A plotter's head hangs in front of its beam, while the cable carrier that feeds it runs behind. This part holds the carrier's moving end and travels with the head. Take as datum the head plate's rear face and the level of the carrier's underside. The plate has two M3 threads, 12 mm apart, 14 mm below that level. The carrier's end has two M3 clearance holes 13 mm apart, centred 98 mm behind the plate and 6 mm to one side of the threads' middle. The beam's top lies 27.5 mm below the level, from 1.5 to 81.5 mm behind the plate. Carrier, cable and jolts load it with 5 N. Quantity: 200 a year.

Carrying 5 N across a beam needs only a bent strip, so this is laser-cut steel with one fold. It is 24 mm wide and 2 mm thick. The load acts 96 mm from the upright leg, which gives 480 N mm; over the 11.5 mm³ left beside the leg's two screw holes that is 42 MPa, and the end sags about 0.6 mm. The carrier tolerates that.

The leg is 20 mm high and ends 7.5 mm above the beam. The top reaches 110.5 mm back, so it supports the carrier's end 12.5 mm past its middle. Its underside clears the beam by 25.5 mm, enough for the nuts. All four holes are 3.4 mm and cut flat, before the fold; the inside bend radius equals the sheet's thickness.

The model, in FreeCAD:

```python
"""Carrier arm. Reaches over the beam from the head plate to the Y carrier."""

import FreeCAD as App
import Part
from FreeCAD import Vector

CLEAR = {3: 3.4, 4: 4.5, 5: 5.5, 6: 6.6, 8: 9}
Y_CARRIER = dict(wide=25, high=18, radius=38, bend=7, upper=12, lower=20)
END_LINK_SCREW = (6, 6.5)
Y_CARRIER_X = 56.5
Y_CARRIER_Y = 5
PLATE_X = (-49.5, -41.5)
SOCKET_AT = (35, 106.5)
ARM_BRACKET = (24, 2, 20)
DOWN = Vector(0, 0, -1)
RIGHT = Vector(1, 0, 0)
BOTH = (-1, 1)


def drill(shape, points, way, d, depth):
    return shape.cut([Part.makeCylinder(d / 2, depth, Vector(*p), way) for p in points])


def folded(corners, t):
    """The section of a sheet folded at right angles, inside radius t; corners are on its outside and run anticlockwise."""
    points = [Vector(x, 0, z) for x, z in corners]
    along = [(b - a).normalize() for a, b in zip(points, points[1:])]
    inward = [Vector(-v.z, 0, v.x) for v in along]
    edges = []
    for radius in (2 * t, t):
        depth = 2 * t - radius
        start = points[0] + inward[0] * depth
        for p, a, b in zip(points[1:-1], inward, inward[1:]):
            centre = p + (a + b) * (2 * t)
            bend = [centre - v * radius for v in (a, (a + b).normalize(), b)]
            edges += [Part.LineSegment(start, bend[0]), Part.Arc(*bend)]
            start = bend[2]
        edges.append(Part.LineSegment(start, points[-1] + inward[-1] * depth))
    for p, v in ((points[0], inward[0]), (points[-1], inward[-1])):
        edges.append(Part.LineSegment(p, p + v * t))
    return Part.Face(Part.Wire(Part.sortEdges([e.toShape() for e in edges])[0]))


Y_CARRIER_Z = SOCKET_AT[1]
ARM_TOP = Y_CARRIER_Z - Y_CARRIER["high"] / 2
ARM_Y = Y_CARRIER_Y - ARM_BRACKET[0] / 2
ARM_SCREWS = [(ARM_Y + s * 6, ARM_TOP - 14) for s in BOTH]

w, t, leg = ARM_BRACKET
carrier = Y_CARRIER_X - PLATE_X[1]
section = folded([(carrier + Y_CARRIER["wide"] / 2, 0), (0, 0), (0, -leg)], t)
arm = section.translated(Vector(0, -w / 2, 0)).extrude(Vector(0, w, 0))
arm = drill(arm, [(0, y - ARM_Y, z - ARM_TOP) for y, z in ARM_SCREWS], RIGHT, CLEAR[3], t)
arm = drill(arm, [(carrier + s * END_LINK_SCREW[1], w / 2 - END_LINK_SCREW[0], 0) for s in BOTH], DOWN, CLEAR[3], t)

result = arm
Part.show(result)
```
